A robot's eyes are red lamps behind a dark band that runs across the face from ear to ear. This part is the band. Datum: head's centre; x across, z up, mm.

- Face: a round body about the ear-to-ear axis, 41 in radius at the middle. It has a recess 1.6 deep for the band, from z −1.3 to 12, which widens to about z −10 and 14.5 beside the ears. Its floor is open behind the eyes, x ±31, z 2 to 10.
- Ears: discs 37.2 across on that axis. They are fitted later and must not rub.
- Eyes: four round light guides, 4.4 across, at x ±16 and ±26.5, z 6. They come through from behind and are bonded to this part.
- Between the eyes, the electronics behind must not be seen.
- Load: a push of 50 N on the face.
- 3,000 a year.

Polycarbonate takes knocks and can be tinted dark, so the band hides what lies behind it while the eyes shine through their own guides. Four holes of 4.6 mm let these in, with 0.1 mm all round for the bond.

The recess backs the band all round the opening behind the eyes. The band spans only 8 mm there, so 1.6 mm of wall is enough for the push. The band leaves 0.1 mm for glue under it and stands 0.1 mm proud of the face.

At each end it widens with the recess and follows the ear's round edge at a gap of 0.5 mm. There a lip 1.3 mm wide stands out along the ear to x = 42.5 mm, which gives the band a clean end. Both ends stop about 13 mm in front of the ear axis. The whole band therefore lies on the front half of the head, and comes straight forward out of an injection mould.

CAD program (CadQuery, mm):

```python
"""Visor."""

import math
import cadquery as cq

SKIN = 1.5
BOND = 0.1
HEAD = [(0, 41), (14, 39.3), (24.5, 34.7), (35, 26.8), (42.3, 18.6)]  # x, radius about the ears' axis
EAR_SEAT = 42.7
VISOR_LOW, VISOR_TOP, EYE_Z, EYE_X, EYE_D = -1.3, 12, 6, (-26.5, -16, 16, 26.5), 4.4


def slope(angle):
    return math.tan(math.radians(angle))


def across(points):
    """Half an outline, from the middle outward, with its mirror image."""
    return [(-x, y) for x, y in points[:0:-1]] + list(points)


def skull(inset=0.0):
    """The head's body, turned about the ears' axis."""
    line = cq.Edge.makeSpline([cq.Vector(x, y, 0) for x, y in across(HEAD)])
    spots = []
    for k in range(11):
        p, t = line.positionAt(k / 10), line.tangentAt(k / 10)
        spots.append(p + cq.Vector(t.y, -t.x, 0) * inset)
    spots[0] = spots[0] + line.tangentAt(0) * (inset * 0.42)
    spots[-1] = spots[-1] - line.tangentAt(1) * (inset * 0.42)
    return (
        cq.Workplane("XY")
        .spline([(p.x, p.y) for p in spots])
        .lineTo(EAR_SEAT - inset, 0)
        .lineTo(inset - EAR_SEAT, 0)
        .close()
        .revolve(360, (0, 0, 0), (1, 0, 0))
    )


def ear_drum(grow, half):
    return cq.Workplane("YZ", origin=(-half, 0, 0)).circle(HEAD[-1][1] + grow).extrude(2 * half)


def visor_patch(grow=0.0, draft=1.0):
    """The band from ear to ear, which flares where it meets them."""
    def outline(y):
        more = grow + (y - 35) * slope(draft)
        top, low = VISOR_TOP + more, VISOR_LOW - more
        half = [
            (36, top), (39 - more, top + 0.7), (40.3 - more, top + 2.5), (46, top + 2.5),
            (46, low - 9), (40.8 - more, low - 9), (40.1 - more, low - 4), (39 - more, low - 1.2), (36, low),
        ]
        return half + [(-x, z) for x, z in half[::-1]]

    near, far = 10 - grow, 50
    band = (
        cq.Workplane("XZ", origin=(0, -near, 0))
        .polyline(outline(near)).close()
        .workplane(offset=far - near)
        .polyline(outline(far)).close()
        .loft(ruled=True)
    )
    return band.cut(ear_drum(0.4 - grow, 50))


patch = visor_patch(-BOND)
eyes = (
    cq.Workplane("XZ", origin=(0, -25, 0))
    .pushPoints([(x, EYE_Z) for x in EYE_X])
    .circle((EYE_D + 0.2) / 2)
    .extrude(20)
)

visor = (
    skull(-0.1).intersect(patch)
    .union(ear_drum(1.8, EAR_SEAT - 0.2).intersect(patch))
    .cut(skull(SKIN))
    .cut(eyes)
)

result = visor
```
